Housing for a small oil-injected screw compressor, 1,500 yearly. Datum: male axis, mounting face z 0; x toward the female.

- Rotors: 64 and 52 across, axes 45 apart, lobes z 30.12 to 105.96. Nominal tip gap 0.08 at most.
- Inlet bearings: 47 x 14 from z 11; 35 x 11 from z 14. A ring 5 thick covers each, flush with the chamber floor, z 30.
- Discharge flange, z 106: M8 on radius 51 about the male (±117°, ±155°) and 46 about the female (±25°, ±60°); 6 mm dowels at (-36, 34.7), (78.9, -31.1); oil passes at x -48 and 88.
- Frame: M8 at x -38 and 78, y ±38. Seal cover: M5 on radius 31, at 45°.
- Inlet valve: face y 50, centre x 22, z 55, bore 38 at the face as cast, M6 at ±27.
- Ports: oil G3/8 at x -59, z 68; return G1/8 at x 99, z 66.
- 14 bar, 120 °C.

Everything here serves a 0.06 gap at the rotor tips, so the chambers are bored 64.12 and 52.12. Grey iron is stable, damps noise and machines well. One sand core forms chambers, bearing pockets and intake, and the casting is stress-relieved before machining.

The mounting face is milled first. Chambers, bearing seats, dowel holes and joint face are then cut from the other side in one set-up, which keeps chambers and seats within 0.02 of place. The male bearing's bore runs through to the mounting face; the female one stops on a shoulder.

The walls are about 8 thick: 14 bar over the 103 width of both chambers pulls on two of them, 1.4 MPa × 103 / 16 = 9 MPa. Bending adds far more, as the barrel is not round: in a closed oval with 8 walls, mean radius 33 and flats 45 long, the moment at the middle of a flat is 1.4 MPa × 532 mm² = 745 N·mm per mm of length, which gives 6 × 745 / 8² = 70 MPa. With the pull that is under 80 MPa, and plain grey iron breaks at some 200. The intake cuts this oval open, and the pad, flange and rim must carry the load round it. No sum here covers that, so a first casting must hold 21 bar of water, 1.5 times the 14, before the walls are settled. The mounting flange is 14 thick and the joint rim 16, for the M8 threads. Oil runs in drilled galleries closed by screws, with threaded seats for the injection and inlet-bearing jets.

The part in CadQuery (millimetres):

```python
"""Rotor housing."""

import cadquery as cq
from math import acos, cos, degrees, pi, radians, sin, sqrt, tan

RIGHT, BACK, UP = cq.Vector(1, 0, 0), cq.Vector(0, 1, 0), cq.Vector(0, 0, 1)
LEFT, FORE, DOWN = -RIGHT, -BACK, -UP


def polar(r, angle, x=0):
    return x + r * cos(radians(angle)), r * sin(radians(angle))


# Pipe threads: diameter, pitch, depth, core
G18 = (9.73, 0.907, 8.5, 8.8)  # ISO 228 G1/8
G38 = (16.66, 1.337, 12.5, 15.08)  # ISO 228 G3/8
PITCH = {4: 0.7, 5: 0.8, 6: 1, 8: 1.25, 10: 1.5, 12: 1.75}  # ISO 261
CORE = {4: 3.3, 5: 4.2, 6: 5, 8: 6.8, 10: 8.5, 12: 10.2}
MALE_PR = 20
FEMALE_PR = 25
LOBE_H = 12
LOBE_ROOT = 1
TIP_GAP = 0.06
ROTOR_X = MALE_PR + FEMALE_PR
CHAMBER_Z, HOUSING_L = 30, 106
MALE_D = 2 * (MALE_PR + LOBE_H)
FEMALE_D = 2 * (FEMALE_PR + LOBE_ROOT)
DRAFT, CAST_R, STOCK = 1.5, 3, 3  # sand castings: degrees, fillets, and stock for machining
LARGE_OUTSIDE, SMALL_OUTSIDE, SMALL_WIDTH = 47, 35, 11  # ISO 15 sizes 204 and 202
END_RING_T = 5
FEMALE_INLET_Z = CHAMBER_Z - END_RING_T - SMALL_WIDTH
INLET_FIT = 0.03
AIR_END_HOLES = [(x, y) for x in (-38, 78) for y in (-38, 38)]
FLANGE_HOLES = [*(polar(51, a) for a in (117, 155, -155, -117)), *(polar(46, a, ROTOR_X) for a in (-60, -25, 25, 60))]
SEAL_HOLES = [polar(31, a) for a in range(45, 360, 90)]
DOWELS = (polar(50, 136), polar(46, -42.5, ROTOR_X))
DOWEL_SEAT = 5.99
GALLERY, GALLERY_D, RETURN, RETURN_D, OIL_WAY_D = (-48, 0), 10, (88, 0), 8, 5
INLET_FEED = (-62, 0, 6.2)
NOZZLE_FEED = (-61, 0, HOUSING_L - 9)
INLET_RETURN = (100, 0, 10.5)
NOZZLE_X = -41
JET_D = 6
JET_L = 6
JET_TAP = 7.5
RIM_R = (62, 56)
BARREL_R = (40, 34)
PLATE_X = (-64, 102)
PLATE_T = 14
RIM_T = 16
INTAKE_D = 40
INTAKE_RUN, INTAKE_ROOF = 15, 41  # under the valve's pad the intake runs on toward the outlet end, so that the flutes fill to the last
INTAKE = (22, 50, 55)
INJECTION = (-59, 0, 68)
SCAVENGE = (99, 0, 66)
VALVE_W = 68
VALVE_HOLES = [(x, y) for x in (-27, 27) for y in (-27, 27)]


def turned(profile, way, point):
    """A closed profile of (diameter, z), revolved about the line that leaves point along way."""
    across = BACK if abs(way.z) > 0.9 else UP
    return (
        cq.Workplane(cq.Plane(point, way, across))
        .polyline([(z, d / 2) for d, z in profile])
        .close()
        .revolve(360, (0, 0, 0), (1, 0, 0))
    )


def bore(body, d, depth, way, *points):
    """Through holes, or holes with a flat floor."""
    for point in points:
        body = body.cut(turned([(0, 0), (d, 0), (d, depth), (0, depth)], way, point))
    return body


def drill(body, d, depth, way, *points):
    """Blind holes that end in the drill's point."""
    for point in points:
        body = body.cut(turned([(0, 0), (d, 0), (d, depth), (0, depth + 0.3 * d)], way, point))
    return body


def tap(body, d, depth, way, *points):
    body = bore(body, d, depth, way, *points)
    return drill(body, CORE[d], depth + 3 * PITCH[d], way, *points)


def port(body, size, way, point):
    d, pitch, depth, core = size
    body = bore(body, d, depth, way, point)
    return drill(body, core, depth + 2 * pitch, way, point)


def at_z(points, z):
    return [(x, y, z) for x, y in points]


def pear(radii, z0, z1):
    """Two rounds about the rotors' axes, joined by their tangents."""
    lean = degrees(acos((radii[0] - radii[1]) / ROTOR_X))
    male_x, male_y = polar(radii[0], lean)
    female_x, female_y = polar(radii[1], lean, ROTOR_X)
    return (
        cq.Workplane("XY", origin=(0, 0, z0))
        .moveTo(male_x, male_y)
        .threePointArc((-radii[0], 0), (male_x, -male_y))
        .lineTo(female_x, -female_y)
        .threePointArc((ROTOR_X + radii[1], 0), (female_x, female_y))
        .close()
        .extrude(z1 - z0)
    )


def slant(height, taper=DRAFT):
    return height * tan(radians(taper))


def oil_way(body, mouth, end):
    """A plugged cross drilling through a gallery, as far as x = end."""
    outward = RIGHT if mouth[0] > 0 else LEFT
    body = bore(body, 9, 8, outward, mouth)
    body = tap(body, 8, 10, -outward, mouth)
    return drill(body, OIL_WAY_D, abs(mouth[0] - end), -outward, mouth)


def jet_seat(body, z):
    """The thread for a jet, in the oil way at that z."""
    return bore(body, JET_D, 2 * JET_L + JET_TAP, RIGHT, (NOZZLE_X - 2 * JET_L, 0, z))


def housing_outside():
    """The rotor housing's outside as the sand forms it, but with both ends cut at their machined faces. It is parted through both axes, at y = 0."""
    (x0, x1), half, top, reach = PLATE_X, INTAKE[1], INTAKE[1] + STOCK, 80
    plate = (
        cq.Sketch()
        .polygon([
            (x0, 0), (x0 + slant(half), -half), (x1 - slant(half), -half), (x1, 0),
            (x1 - slant(top), top + 1), (x0 + slant(top), top + 1), (x0, 0),
        ])
        .vertices()
        .fillet(12)
    )
    outlines = (
        cq.Workplane("XY")
        .placeSketch(plate)
        .extrude(HOUSING_L / 2)
        .union(pear(RIM_R, HOUSING_L / 2, HOUSING_L))
    )

    # for the oil gallery and the scavenge port
    rib_r, rib_y = (SCAVENGE[0] - INJECTION[0]) / 2 + 0.6 * STOCK, 15
    rib_x = sqrt(rib_r**2 - rib_y**2)
    ribs = (
        cq.Workplane("XY", origin=((INJECTION[0] + SCAVENGE[0]) / 2, 0, 0))
        .moveTo(-rib_x, -rib_y)
        .lineTo(rib_x, -rib_y)
        .threePointArc((rib_r, 0), (rib_x, rib_y))
        .lineTo(-rib_x, rib_y)
        .threePointArc((-rib_r, 0), (-rib_x, -rib_y))
        .close()
        .extrude(HOUSING_L)
    )

    pad_x = (VALVE_W + 10) / 2
    valve_pad = (
        cq.Workplane("XY", origin=(INTAKE[0], 0, 0))
        .polyline([(-pad_x, 0), (pad_x, 0), (pad_x - slant(top), top), (-pad_x + slant(top), top)])
        .close()
        .extrude(HOUSING_L)
    )

    # the barrel's own tangent lines, at the bottom, stay as they are
    casting = (
        pear(BARREL_R, 0, HOUSING_L)
        .union(ribs)
        .union(valve_pad)
        .edges("|Z")
        .filter(lambda edge: edge.Center().y > -rib_y - 1)
        .fillet(CAST_R + 1)
    )

    for z0, z1 in ((-STOCK - 1, PLATE_T + 1), (HOUSING_L - RIM_T - 1, HOUSING_L + STOCK + 1)):
        lean = slant(reach)
        casting = casting.union(
            cq.Workplane("YZ", origin=(-reach, 0, 0))
            .polyline([(0, z0), (reach, z0 + lean), (reach, z1 - lean), (0, z1), (-reach, z1 - lean), (-reach, z0 + lean)])
            .close()
            .extrude(3 * reach)
        )

    # where the waist meets the plate and the rim
    return (
        casting
        .edges(cq.selectors.BoxSelector((x0, -half, 0), (x1, top + 1, HOUSING_L)))
        .edges("not |Z")
        .fillet(CAST_R)
        .intersect(outlines)
    )


def intake_core():
    """The sand core's print through the intake, and the plenum under it."""
    width = INTAKE_D + 2
    section = cq.Sketch().rect(width + INTAKE_RUN, width).vertices().fillet(INTAKE_D / 2)
    plenum = (
        cq.Workplane("ZX", origin=(INTAKE[0], 6, INTAKE[2] + INTAKE_RUN / 2))
        .placeSketch(section)
        .extrude(INTAKE_ROOF - 6, taper=DRAFT)
        .faces(">Y")
        .edges()
        .fillet(CAST_R)
    )
    return plenum.union(turned([(0, -40), (INTAKE_D, -40), (INTAKE_D - 2 * slant(65), 25), (0, 25)], BACK, INTAKE))


housing = housing_outside().cut(intake_core())
housing = housing.cut(
    cq.Workplane("XY", origin=(0, INTAKE[1], 0)).box(300, 50, HOUSING_L - RIM_T, centered=(True, False, False))
)

# bearing seats and rotor chambers
housing = bore(housing, LARGE_OUTSIDE - INLET_FIT, CHAMBER_Z, UP, (0, 0, 0))
housing = bore(housing, MALE_D + 2 * TIP_GAP, HOUSING_L - CHAMBER_Z, UP, (0, 0, CHAMBER_Z))
housing = bore(housing, SMALL_OUTSIDE - 6, 3, UP, (ROTOR_X, 0, FEMALE_INLET_Z - 3))
housing = bore(housing, SMALL_OUTSIDE - INLET_FIT, CHAMBER_Z - FEMALE_INLET_Z, UP, (ROTOR_X, 0, FEMALE_INLET_Z))
housing = bore(housing, FEMALE_D + 2 * TIP_GAP, HOUSING_L - CHAMBER_Z, UP, (ROTOR_X, 0, CHAMBER_Z))

housing = tap(housing, 6, 12, FORE, *((INTAKE[0] + x, INTAKE[1], INTAKE[2] + z) for x, z in VALVE_HOLES))
housing = tap(housing, 8, PLATE_T + 1, UP, *at_z(AIR_END_HOLES, 0))
housing = tap(housing, 5, 9, UP, *at_z(SEAL_HOLES, 0))
housing = tap(housing, 8, RIM_T + 5, DOWN, *at_z(FLANGE_HOLES, HOUSING_L))
housing = bore(housing, DOWEL_SEAT, 9, DOWN, *at_z(DOWELS, HOUSING_L))
housing = drill(housing, 5.8, 10, DOWN, *at_z(DOWELS, HOUSING_L))
for d, gallery, mouth in ((GALLERY_D, GALLERY, INLET_FEED), (RETURN_D, RETURN, INLET_RETURN)):
    housing = drill(housing, d, HOUSING_L - mouth[2] - 3, DOWN, (*gallery, HOUSING_L))
for size, way, point, spot_face in ((G38, RIGHT, INJECTION, 26), (G18, LEFT, SCAVENGE, 18)):
    housing = bore(housing, spot_face, STOCK, -way, point)
    housing = port(housing, size, way, point)
housing = oil_way(housing, INLET_FEED, -19)
housing = oil_way(housing, NOZZLE_FEED, -30)
housing = jet_seat(housing, NOZZLE_FEED[2])
housing = jet_seat(housing, INLET_FEED[2])
housing = oil_way(housing, INLET_RETURN, ROTOR_X + 8)

result = housing
```
